The phone needs something to stand on. Sprung jaws steady its sides, but the weight, 2.3 N, is yours. Measure from the tilt axis, x out of the screen, z up the phone, mm.

You mount on the front of a plate at x 39.5 that ends at z −60; M3 screws come through it from behind at y 0, z −36 and −52. Above z −26.5 the clamp's body is in the way. The phone's back is at x 49.5, it is 10.5 thick in its case, and its lower end is at z −75. The case's edges are rounded, by 5.5 behind and 3.2 in front. People lift it out upward.

The whole head tilts from 30° up to 45° down. At full down the robot's neck comes close: a hollow face of radius 72 about x 88, z −22. Stay inside it, and within 110 of the axis. Ten a year.

A hook under the phone's middle does the job: a flat stem on the plate, a floor under the phone and a lip in front. At 45° down the phone leans on the lip with about 1.6 N, so the lip rises 5 mm over the phone's lower edge, with 0.3 mm of play.

The neck decides the lower rear corner. Left square, at x 39.5 and z −80, it would lie 76 mm from the centre of the neck's hollow and hit it. Rounded by 17.3 mm it stays within 68.5 mm, so 3.5 mm remain.

The hook is printed in PETG on its side, so it bends along the layers and can't split between them. It is 24 mm wide, and the stem is 5 mm thick: 2.3 N × 13 mm over 100 mm³ is 0.3 MPa. At the foot of the slope the rounding leaves 3.5 mm. At 45° down the phone presses on floor and lip with 1.6 N each, about 5 mm from there: 16 N mm over 49 mm³ is 0.3 MPa too. Two brass inserts in the stem take the screws. A slope behind the phone's end guides it in, and a bead crosses the stem.

CAD program (build123d, mm):

```python
"""Phone rest."""

from build123d import *

SLIDE = 0.3  # between the phone and the lip
HOLE_LEAD_IN = 0.3
INSERT_D = 4
BODY_X = 39.5
BODY_T = 7
BODY_HALF_H = 20.5
CLAMP_Z = -6  # the middle of the jaws
BACK_PAD_T = 3
REST_HALF, REST_T, TAIL_END = 12, 5, -60
REST_SCREWS = (-36, -52)
REST_LIP_T, REST_LIP_H = 5, 5
REST_BEAD_Z, REST_BEAD_R = -57, 2
PHONE_T = 10.5
PHONE_X, PHONE_LOW = BODY_X + BODY_T + BACK_PAD_T, -75
PHONE_EDGE = 3.2


def seat(d, depth=None):
    """A hole with a lead-in, at the open locations."""
    CounterSinkHole(d / 2, d / 2 + HOLE_LEAD_IN, depth, counter_sink_angle=90)


def facing(x, y, z, normal):
    return Plane((x, y, z), z_dir=normal).location


stem, lip = BODY_X + REST_T, PHONE_X + PHONE_T + SLIDE
top, low = CLAMP_Z - BODY_HALF_H, PHONE_LOW - REST_LIP_T
crown = PHONE_LOW + REST_LIP_H - REST_LIP_T / 2
with BuildPart() as rest:
    with BuildSketch(Plane.XZ):
        with BuildLine():
            knee = low + PHONE_X + PHONE_T - PHONE_EDGE - BODY_X
            Polyline((stem, TAIL_END), (stem, top), (BODY_X, top), (BODY_X, knee))
            RadiusArc((BODY_X, knee), (PHONE_X + PHONE_T - PHONE_EDGE, low), low - knee)
            Line((PHONE_X + PHONE_T - PHONE_EDGE, low), (lip + REST_LIP_T - crown + low, low))
            RadiusArc((lip + REST_LIP_T - crown + low, low), (lip + REST_LIP_T, crown), low - crown)
            ThreePointArc((lip + REST_LIP_T, crown), (lip + REST_LIP_T / 2, crown + REST_LIP_T / 2), (lip, crown))
            Polyline((lip, crown), (lip, PHONE_LOW), (PHONE_X + 1, PHONE_LOW), (PHONE_X - 1, PHONE_LOW + REST_LIP_H), (stem, TAIL_END))
        make_face()
        with Locations((stem, REST_BEAD_Z)):  # a bead across the stem
            Circle(REST_BEAD_R)
    extrude(amount=REST_HALF, both=True)
    with Locations(*[facing(BODY_X, 0, z, (-1, 0, 0)) for z in REST_SCREWS]):
        seat(INSERT_D, REST_T)

result = rest.part
```
